The last joint of a robot arm needs a housing for its motor that also carries the rear rotor bearing and the brake, and passes the motor's heat to the arm. From its front face, a plate 68 mm across centres in it by a 49.96 mm spigot 2 mm long; the stator, 50 mm across, lies from z 3 to 20, the bearing, 26 mm outside and 5 wide, from 21 to 26 with a 40 N wave spring behind it, and the brake, 52 mm across, on z 27 with three M2.5 screws on a 44 mm circle at 90, 210 and 330°. The arm's tube, with a 55 mm bore, ends at z 6; six M3 screws on a 61 mm circle, from 30° on, clamp plate, housing and tube together against 45 Nm, motor leads run back at radius 21, 300°, and 200 housings are needed a year.

Nearly everything here is round and shares one axis, so the housing is a cup turned from 6061-T6 bar, then drilled and tapped. Aluminium also takes the motor's heat to the tube.

The barrel is 54.96 mm across in the tube's 55 mm bore, close enough to pass heat and still slide in. Its wall is 2.5 mm round the bonded stator. A ledge of 0.8 mm at z 20 sets the stator's depth.

The floor is 6 mm thick. The bearing sits there in a through bore of 26.02 mm, so its outer ring can float and the wave spring can preload it. The brake screws are tapped into the same floor, and a 6 mm hole beside them lets the leads out.

At the front a flange, 68 mm across and 6 thick, is clamped between plate and tube. The gear's torque passes there by friction, and the thin barrel bears only the motor's and the brake's.

The part in CadQuery (millimetres):

```python
"""Joint housing 17."""

import math
import cadquery as cq

CLEARANCE = {2.5: 2.9, 3: 3.4, 4: 4.5, 5: 5.5, 6: 6.6, 8: 9}
SLIP = 0.04
LEAD_IN = 0.4
BEARING_SLIP = 0.02  # G6 seat of an outer ring that floats or is bonded
PLATE_T = 4
PAD_R = 22.5
BRAKE_ANGLES = (90, 210, 330)
LEAD_ANGLE = 300
LEAD_HOLE = 6
WAVE_GAP = 1

flange, gear, collar = 68, 29, 6
ring = (6, 3, 61, 25)
stator = (50, 34, 17)
barrel_d = 55
rear = (17, 26, 5)
brake = (52, 9, 2.5)

stator_z = gear + PLATE_T + 3
rear_z = stator_z + stator[2] + 1
brake_screws = brake[0] - 8
lead_r = min((stator[0] + stator[1]) / 4, PAD_R + 3)
ring_angles = [(k + 0.5) * 360 / ring[0] for k in range(ring[0])]


def polar(d, angles):
    return [(d / 2 * math.cos(math.radians(a)), d / 2 * math.sin(math.radians(a))) for a in angles]


def broken(points):
    """An outline in which a third number chamfers that corner."""
    out = []
    for before, point, after in zip(points[-1:] + points[:-1], points, points[1:] + points[:1]):
        if len(point) > 2:
            here = cq.Vector(*point[:2])
            for other in (before, after):
                corner = here + (cq.Vector(*other[:2]) - here).normalized() * point[2]
                out.append((corner.x, corner.y))
        else:
            out.append(point)
    return out


front = gear + PLATE_T
bore, barrel, seat = stator[0] / 2, (barrel_d - SLIP) / 2, (rear[1] + BEARING_SLIP) / 2
floor = rear_z - front
end = floor + rear[2] + WAVE_GAP

profile = [
    (bore, 0, LEAD_IN), (flange / 2, 0, LEAD_IN), (flange / 2, collar, LEAD_IN), (barrel, collar),
    (barrel, end, 1), (seat, end, 0.3), (seat, floor, LEAD_IN),
    (bore - 0.8, floor), (bore - 0.8, floor - 1), (bore, floor - 1),
]

housing = (
    cq.Workplane("XZ")
    .polyline(broken(profile))
    .close()
    .revolve(360, (0, 0, 0), (0, 1, 0))
)

housing = (
    housing.copyWorkplane(cq.Workplane("XY", origin=(0, 0, end)))
    .pushPoints(polar(ring[2], ring_angles))
    .hole(CLEARANCE[ring[1]])
    .pushPoints(polar(brake_screws, BRAKE_ANGLES))
    .hole(brake[2])
    .pushPoints(polar(2 * lead_r, [LEAD_ANGLE]))
    .hole(LEAD_HOLE)
)

result = housing
```
